In a toy's gearbox this rocking piece stops one of two notched rims, and so chooses which way an axis turns; 100,000 are needed a year, half of them fitted upside down. It swings 12° each way on a 3 mm steel axle, 19.4 mm from the rims' common axis, and fills 13.7 mm of the axle, centred on a selector 12.6 mm high; the rims are 28.6 mm across, lie at 0 to 2.4 and 10.2 to 12.6 mm from the selector's underside, and have 12 notches 2.2 mm deep, 2.6 mm wide at the root and 3.3 mm at the mouth. A lever with a 3.15 mm slot, between 5.2 and 7.4 mm up, moves it from 14.9 mm beyond the axle, 142° round from the line to the rims, and a stopped rim pushes back with up to 0.25 N m.

Two pallets on one hub make sure that only one rim can be held. They stand 42° either side of the line to the axle, one at each rim's height, so a swing one way sets the first and withdraws the second. At rest each tip is 0.95 mm clear of its rim. At 12° it goes about 1.8 mm into a notch.

The load is 0.25 N m / 13.4 mm = 19 N. The pallet is 1.85 mm thick and widens from 1.4 to 1.8 mm, where bending reaches about 20 MPa. Acetal carries that, and slides on the steel axle without grease. The tip is much narrower than the notch, so it can drop in while the rim turns.

The tail's pin runs from 2 to 10 mm up, so it meets the lever either way up, and one mould serves both sides. The bore is cored from both ends, which halves its taper.

The model, in CadQuery:

```python
"""Lower anchor."""

import cadquery as cq
from math import acos, atan2, cos, degrees, dist, hypot, radians, sin, tan


def polar(radius, angle, about=(0, 0)):
    return about[0] + radius * cos(radians(angle)), about[1] + radius * sin(radians(angle))


def heading(a, b):
    return degrees(atan2(b[1] - a[1], b[0] - a[0]))


def crossing(a, from_a, b, from_b, hand):
    """The point at these distances from a and b, left (1) or right (-1) of the line from a to b."""
    span = dist(a, b)
    return polar(from_a, heading(a, b) + hand * degrees(acos((from_a**2 + span**2 - from_b**2) / (2 * from_a * span))), a)


DRAFT = 0.6
LEAD_IN = 0.3
AXLE = 3
MODULE = 0.8
CROWN_PINION_Z = 12
CLUTCH_Z = 52
MIDDLE_Z, MIDDLE_PINION_Z, SUN_DRIVE_Z = 40, 20, 38
OUTPUT_Z = 38
TUBE_Z = 62


def centres(teeth_a, teeth_b, module=MODULE):
    return module * (teeth_a + teeth_b) / 2


AXIS = (260, 0)
LEVER_PIVOT = (145, 17.5)
CROWN = (145, 0)
CLUTCH = (CROWN[0] + centres(CROWN_PINION_Z, CLUTCH_Z), 0)
MIDDLE = (CLUTCH[0] + centres(CLUTCH_Z, MIDDLE_Z), 0)
SUN = {side: crossing(MIDDLE, centres(MIDDLE_PINION_Z, SUN_DRIVE_Z), AXIS, centres(OUTPUT_Z, TUBE_Z), side) for side in (-1, 1)}
BRAKE_WEB = 2.4
PLANET_ROOM = 3.2
OUTPUT_WEB = 1.4
UNIT_HEIGHT = 2 * (BRAKE_WEB + PLANET_ROOM) + OUTPUT_WEB
SUN_LENGTH = UNIT_HEIGHT + 0.3
WASHER = 0.8
LOWER_TIER = 10.1
UPPER_TIER = LOWER_TIER + SUN_LENGTH + WASHER
BRAKE_R = 14.3
PALLET_GAP = 0.95
PALLET_LEVELS = (0.15, 2)
ANCHOR_SPAN, ANCHOR_ANGLE, PALLET_ANGLE, ANCHOR_HUB = 19.4, 198, 42, (UPPER_TIER - LOWER_TIER - UNIT_HEIGHT) / 2
ANCHOR = polar(ANCHOR_SPAN, ANCHOR_ANGLE, SUN[-1])
LEVER_PIN = (191.2, -LEVER_PIVOT[1])


def drafted(z0, z1):
    return abs(z1 - z0) * tan(radians(DRAFT))


def level(z):
    return cq.Workplane("XY", origin=(0, 0, z))


def turned(*profile):
    """A profile in (radius, z), revolved."""
    return cq.Workplane("XZ").polyline(profile).close().revolve(360, (0, 0), (0, 1))


pin = LEVER_PIN

sun, tail = polar(-ANCHOR_SPAN, ANCHOR_ANGLE), (pin[0] - ANCHOR[0], pin[1] - ANCHOR[1])
(low, high), tip, arm_r = PALLET_LEVELS, BRAKE_R + PALLET_GAP, 19

# Hub
piece = level(-ANCHOR_HUB).circle(2.9).extrude(high + ANCHOR_HUB)
piece = piece.union(level(high).circle(2.9).extrude(UNIT_HEIGHT + ANCHOR_HUB - high, taper=DRAFT))

# Pallet arms
half = [(tip, 0.7), (tip + 2, 0.9), (tip + 2.6, 1.4), (arm_r, 1.4)]
for hand, z in ((-1, low), (1, UNIT_HEIGHT - high)):
    way = ANCHOR_ANGLE + hand * PALLET_ANGLE
    end = polar(arm_r, way, sun)
    arm = (
        level(z)
        .center(end[0] / 2, end[1] / 2)
        .slot2D(hypot(*end) + 3, 3, heading((0, 0), end))
        .extrude(high - low)
    )
    pallet = (
        level(z)
        .polyline(half + [(x, -y) for x, y in reversed(half)])
        .close()
        .extrude(high - low)
        .edges("|Z and <X")
        .fillet(0.2)
        .rotate((0, 0, 0), (0, 0, 1), way)
        .translate((sun[0], sun[1], 0))
    )
    piece = piece.union(arm).union(pallet)

# Tail
reach = hypot(*tail) + 2.3
piece = piece.union(
    level(low)
    .polyline([(0, -2.8), (4, -3.7), (reach, -2.3), (reach, 2.3), (5, 1.3), (0, 1)])
    .close()
    .extrude(high - low)
    .edges("|Z and >X")
    .fillet(2)
    .rotate((0, 0, 0), (0, 0, 1), heading((0, 0), tail))
)

# Rib under the upper arm, narrowing downward
along = polar(1, heading((0, 0), polar(arm_r, ANCHOR_ANGLE + PALLET_ANGLE, sun)))
rib_plane = cq.Plane(origin=(0, 0, UNIT_HEIGHT - high), xDir=(along[0], along[1], 0), normal=(0, 0, -1))
piece = piece.union(
    cq.Workplane(rib_plane)
    .center(2.2, 0)
    .rect(2.4, 2.4)
    .extrude(UNIT_HEIGHT - high - low, taper=DRAFT)
)

# Peg with a lead-in; the radius holds at the root
peg_r, peg_top = 1.52, UNIT_HEIGHT - 2.6
slim = peg_r - drafted(high, peg_top)
peg = turned((0, high), (peg_r, high), (slim, peg_top - LEAD_IN), (slim - LEAD_IN, peg_top), (0, peg_top))
piece = piece.union(peg.translate((tail[0], tail[1], 0)))

# A long bore, cored from both ends
bore_r, bottom, top = AXLE / 2 + 0.06, -ANCHOR_HUB, UNIT_HEIGHT + ANCHOR_HUB
middle = (bottom + top) / 2
wide = bore_r + drafted(bottom, middle)
piece = piece.cut(
    turned(
        (0, bottom),
        (wide + LEAD_IN, bottom),
        (wide, bottom + LEAD_IN),
        (bore_r, middle),
        (wide, top - LEAD_IN),
        (wide + LEAD_IN, top),
        (0, top),
    )
)

result = piece
```
